Where each arm tube enters a spraying drone's body, water and chemicals must stay out.
- The tube is 40 mm outside, anodised, and passes through the middle of a round hole in the body's plastic collar.
- The hole is 45 mm at the collar's outer face and narrows inward by 1.5 degrees a side. The face is 50 mm across.
- The seal is fitted first, from outside; the tube is then pushed inward through it and must not carry it along.
- The tube is clamped elsewhere, so the seal bears no load.
- The joint is to resist hose jets (IP65), oils and spray residue.
- Yearly need: 8,000.

A plain sleeve would follow the tube into the body, so the seal is a stepped collar: a plug 3 mm long in the hole and a 49 mm rim, 3 mm thick, that stops on the collar's face.

It is pressed in nitrile, with the mould parted at the shoulder.

The bore is 39 mm on a 40 mm tube, and the plug is 45.4 mm in a 45 mm hole. Free, the rubber is 3.2 mm thick; fitted at the mouth of the hole it has 2.5 mm, so it is squeezed by about a fifth. The hole's taper tightens it a little further in.

The plug's end is bevelled to find the hole. The outer edge of the bore is bevelled too, so that the tube's end enters without cutting the rubber.

CAD program (build123d, mm):

```python
"""Root seal. z = 0 lies on the body's collar."""

from build123d import *

TUBE_D = 40
SEAL_SEAT = 45
SEAL_D, SEAL_LIP, SEAL_SQUEEZE, SEAL_STRETCH = 49, 3, 0.4, 1
Y_SIDE = Plane.XZ  # sketches in x and z; it looks toward -y


def polygon(points, plane=Plane.XY, radius=0):
    with BuildSketch(plane) as sketch:
        Polygon(*points, align=None)
        if radius:
            fillet(sketch.vertices(), radius)
    return sketch.sketch


bore, seat, rim = (TUBE_D - SEAL_STRETCH) / 2, (SEAL_SEAT + SEAL_SQUEEZE) / 2, SEAL_D / 2
with BuildPart() as seal:
    revolve(polygon([(bore, -3), (seat - 0.6, -3), (seat, -2), (seat, 0), (rim, 0), (rim, SEAL_LIP - 1), (rim - 1, SEAL_LIP),
                     (bore + 0.6, SEAL_LIP), (bore, SEAL_LIP - 1)], Y_SIDE), Axis.Z)

result = seal.part
```
